Two upright plates, one each side of a pallet truck's steered wheel, join its floor plate to the deck above. We need 600 a year, two for each truck.

Sizes run back from the truck's front face (y), up from the floor (z) and out from the centreline (x).

- Inner face at x = 175. A castor outside sweeps to x = 193.
- Floor plate's top at z = 70, reaching y = 375. Deck's underside at z = 330, from y = 16 to 345.
- A cross beam meets the inner face at y 315 to 375, z 70 to 140. The lift ram presses 15.5 kN into each plate there, while a chain pulls the deck up with 7.5 kN at y = 290.
- A castor seat joins the outer face at y 80 to 200, z 152 to 164.
- A guard plate behind the wheel meets the inner face at y 308 to 314, z 70 to 330.
- An M12 × 1 sensor is held in one plate at y = 165, z = 256. A lead with its plug crosses the other at y = 280, z = 245.
- Dry indoor use.

Floor plate, deck, beam, guard plate and castor seat are welded on, so the part is a flat laser-cut plate in S235, which welds easily.

The outline follows what it joins. The foot runs back to y = 375 to back the whole beam. The top stops at 345 with the deck, and a slanted edge from z = 200 links the two.

The ram's 15.5 kN, spread over the beam's 60 mm width and 15 mm of plate, is only 17 MPa. Stress does not set the thickness. At 15 mm the plate gives the sensor a long thread and still stays 3 mm clear of the castor.

Each plate has both the threaded sensor hole and a 50 mm hole that passes the lead's plug. One blank then serves either side, with no left and right to mix up.

The part in CadQuery (millimetres):

```python
"""Web, drawn flat: x here is the brief's y, y is the brief's z, and z is the plate's thickness."""

import cadquery as cq

BASE_Z, BASE_T, BASE_REAR = 50, 20, 375
BASE_TOP = BASE_Z + BASE_T
WEB_T = 15
DECK_Z = 330
DRIVE_Y = 165
HOME_SWITCH_AT = (137, 256)
RAM_Y = 345
BEAM_H = 70
RAM_Z = BASE_TOP + BEAM_H


def make_web():
    return (
        cq.Workplane("XY")
        .polyline([(25, BASE_TOP), (BASE_REAR, BASE_TOP), (BASE_REAR, RAM_Z + 60), (RAM_Y, DECK_Z), (25, DECK_Z)])
        .close()
        .moveTo(DRIVE_Y, HOME_SWITCH_AT[1])
        .circle(12 / 2)
        .moveTo(280, 245)
        .circle(50 / 2)
        .extrude(WEB_T)
    )


result = make_web()
```
